Each of a heat shield's twelve poles ends in a 12 mm titanium tube of 10 mm bore, and this piece joins that tube to a crosswise spool and to a pin that takes the cloth's pull; 24 are needed a year. From the tube's end, the 4 mm pin crosses the axis at 5 mm, parallel to the spool, and the 15 mm spool has its axis at 16.5 mm and an 8 mm blind hole, 4 mm deep, facing the tube. The cloth loads the pin with 1.43 kN toward the tube, and its two straps pass 13 mm apart, one each side of the pole.

The load pushes toward the tube, so a shoulder carries it and the adhesive only keeps the parts together. Turned 6061 is enough. The shoulder bears on the tube's end, about 35 mm², which gives 41 MPa. The pin bears on 4 × 12 = 48 mm² of its hole, which gives 30 MPa on average, and more near the hole's two ends, where the straps bend the pin.

The head is 12 mm across, the same as the tube, and passes between the straps. Its shoulder sits on the tube's end. Behind it a 9.8 mm spigot, 10 mm long, is bonded into the bore with 0.1 mm a side for the adhesive.

In front, a 7.95 mm neck fits the spool's hole. The head stops 0.2 mm short of the spool, so the neck reaches the bottom of its hole first. The cross hole is 4.1 mm, a bonded fit for the 4 mm pin, and is drilled after turning from both ends.

The part in FreeCAD (millimetres):

```python
"""Tip plug."""

import math
import FreeCAD as App
import Part
from FreeCAD import Vector

EDGE = 0.3
LEAD = 0.5
BOND = 0.05  # play of a bonded seat
POLE = 435
INNER_D = 12
POLE_WALL = 1
SPOOL_D = 15
SPOOL_SEAT = 3.5
TIP_NECK, TIP_HEAD, TIP_SPIGOT, TIP_BOND = 8, 9, 10, 0.2
TIP_PIN_BACK, TIP_PIN_HOLE = 11.5, 4.1  # a cross pin behind the spool takes the cloth's pull
INNER_END = POLE - SPOOL_D / 2 - TIP_HEAD


def broken(corners):
    """The points of a closed outline; a third number chamfers that corner."""
    points = []
    for before, (a, b, *size), after in zip(corners[-1:] + corners[:-1], corners, corners[1:] + corners[:1]):
        for other in (before, after) if size else ():
            share = size[0] / math.dist((a, b), other[:2])
            points.append((a + (other[0] - a) * share, b + (other[1] - b) * share))
        if not size:
            points.append((a, b))
    return points


def half_section(corners):
    """The face of a turned piece, from (radius, height) corners."""
    points = [Vector(r, 0, z) for r, z in broken(corners)]
    return Part.Face(Part.makePolygon(points + points[:1]))


TIP_SHANK, TIP_END = INNER_D - 2 * POLE_WALL - TIP_BOND, POLE - SPOOL_SEAT - INNER_END
TIP_PLUG_SECTION = [
    (0, -TIP_SPIGOT), (TIP_SHANK / 2, -TIP_SPIGOT, EDGE), (TIP_SHANK / 2, 0), (INNER_D / 2, 0), (INNER_D / 2, TIP_HEAD - 0.2, LEAD),
    ((TIP_NECK - BOND) / 2, TIP_HEAD - 0.2), ((TIP_NECK - BOND) / 2, TIP_END, EDGE), (0, TIP_END)]
TIP_PLUG_HOLE = Vector(0, -INNER_D, POLE - TIP_PIN_BACK - INNER_END)

plug = half_section(TIP_PLUG_SECTION).revolve(Vector(0, 0, 0), Vector(0, 0, 1), 360)
plug = plug.cut(Part.makeCylinder(TIP_PIN_HOLE / 2, 2 * INNER_D, TIP_PLUG_HOLE, Vector(0, 1, 0)))

result = plug
Part.show(result)
```
